- Holds the bimetal blade of a small breaker and connects it to a soldered wire.
- Datum: point on the case floor below the blade's weld. x runs towards the contact, y across.
- Blade: 0.1 mm thick, bowed across at 9.5 mm radius with the hollow side down. Its crest's underside lies 5.2 mm above the floor. It is welded here, and its bow must stay free to flip.
- At x 12.5 the blade must press on a fixed contact with 0.85 N cold, adjustable after assembly.
- Case pegs, 1.4 mm: at (-9.5, 0) and (-4, 4.4).
- Wire: soldered at (-15.9, 4.4), outside the case.
- Case walls at y ±6; another live strip lies beyond y -3.
- Current 3.125 A, 24 V.
- 50,000 a year.

The part must conduct, solder, weld and take a fine bend for adjustment. Brass C260, 0.6 mm thick and left bare, does all four. It is blanked from strip, and its seat is formed on a multi-slide.

A flat plate lies on both pegs, with 1.5 mm holes. A 2.8 mm wide lug leads to the solder eye; beside the 1.4 mm eye 0.84 mm² remains, or 3.7 A/mm².

From the plate a 4.2 mm wide finger rises and turns level under the blade, with 0.6 mm bend radii. Welding the bow flat onto this seat would spoil its snap. An embossed rib, 0.3 mm high and 0.8 mm wide on top, touches only the crest. At the seat's edge the bow has dropped 0.23 mm, so it still clears.

The seat is drawn level. In setting it is bent 2.6° further down, which loads the contact. Bending it again trims the force.

CAD program (build123d, mm):

```python
"""Blade terminal. The brief's datum, on the case floor below the blade's weld, lies here at x -26.5, y 0, z 0."""

from build123d import *

CASE_L = 39
FLOOR = 1.2
CONTACT_H = 2.3
CONTACT_X = -14
TERMINAL_T, TERMINAL_W, LUG_W, LUG_Y, LUG_END, EYE_D, EYE_X, STAMP_R = 0.6, 4.2, 2.8, 4.4, -44, 1.4, -42.4, 0.3
PEG_HOLE = 1.5
TERMINAL_TOP = FLOOR + TERMINAL_T
BLADE_ARM = 12.5
BLADE = Pos(CONTACT_X - BLADE_ARM, 0, TERMINAL_TOP + 2 * CONTACT_H)
SEAT_FOOT = 0.8
SEAT_R = 0.6
SEAT_L = 5
SEAT_RIB_L = 2.4
SEAT_RIB_W = 0.8
SEAT_RIB_H = 0.3
SEAT_JOG = 2 * SEAT_R + TERMINAL_T
SEAT_X = BLADE.position.X - SEAT_L / 2 - SEAT_JOG - SEAT_FOOT
SEAT_PATH = [SEAT_FOOT, (90, SEAT_R), 2 * CONTACT_H - SEAT_RIB_H - SEAT_JOG, (-90, SEAT_R), SEAT_L]
LUG_IN = LUG_Y - LUG_W / 2
LUG_OUT = LUG_Y + LUG_W / 2
STRIP_END = -28.5
BLADE_PEGS = [(-36, 0), (-30.5, LUG_Y)]


def rounded_outline(corners):
    """A face through (x, y, radius) corners."""
    with BuildSketch() as face:
        Polygon(*[c[:2] for c in corners], align=None)
        for x, y, r in corners:
            fillet(face.vertices().sort_by_distance((x, y, 0))[0], r)
    return face.sketch


def bent_section(path, t):
    """The section of a strip that starts along +x with its underside at the origin."""
    with BuildSketch() as section:
        with BuildLine():
            last = Line((0, t / 2), (path[0], t / 2))
            for move in path[1:]:
                if isinstance(move, tuple):
                    last = JernArc(last @ 1, last % 1, move[1] + t / 2, move[0])
                else:
                    last = Line(last @ 1, last @ 1 + (last % 1) * move)
        trace(line_width=t)
    return section.sketch


def terminal_flat(side, plate, pegs):
    """Outline and holes of a terminal: a solder lug along one side of the case, and the corners of its plate."""
    corners = [(LUG_END, side * LUG_OUT), (LUG_END, side * LUG_IN), *plate][::side]
    return [(x, y, STAMP_R) for x, y in corners], [(EYE_X, side * LUG_Y, EYE_D)] + [(x, y, PEG_HOLE) for x, y in pegs]


def blade_terminal_flat(finger):
    half, tip = TERMINAL_W / 2, SEAT_X + finger
    return terminal_flat(1, [(-CASE_L, LUG_IN), (-CASE_L, -half), (tip, -half), (tip, half), (SEAT_X, half), (SEAT_X, LUG_IN),
                             (STRIP_END, LUG_IN), (STRIP_END, LUG_OUT)], BLADE_PEGS)


def terminal_plate(outline, holes):
    with BuildPart() as plate:
        with BuildSketch():
            add(rounded_outline(outline))
            for x, y, d in holes:
                with Locations((x, y)):
                    Circle(d / 2, mode=Mode.SUBTRACT)
        extrude(amount=TERMINAL_T)
    return plate.part


with BuildPart() as terminal:
    add(terminal_plate(*blade_terminal_flat(SEAT_FOOT)))
    # the blade's raised seat
    with BuildSketch(Plane.XZ):
        with Locations((SEAT_X, 0)):
            add(bent_section(SEAT_PATH, TERMINAL_T))
    extrude(amount=TERMINAL_W / 2, both=True)
    for below, mode in ((0, Mode.ADD), (TERMINAL_T, Mode.SUBTRACT)):
        with BuildSketch(Plane(BLADE).offset(-FLOOR - SEAT_RIB_H - below)):
            SlotOverall(SEAT_RIB_L + 2 * SEAT_RIB_H, SEAT_RIB_W + 2 * SEAT_RIB_H)
        extrude(amount=SEAT_RIB_H, taper=45, mode=mode)

result = terminal.part
```
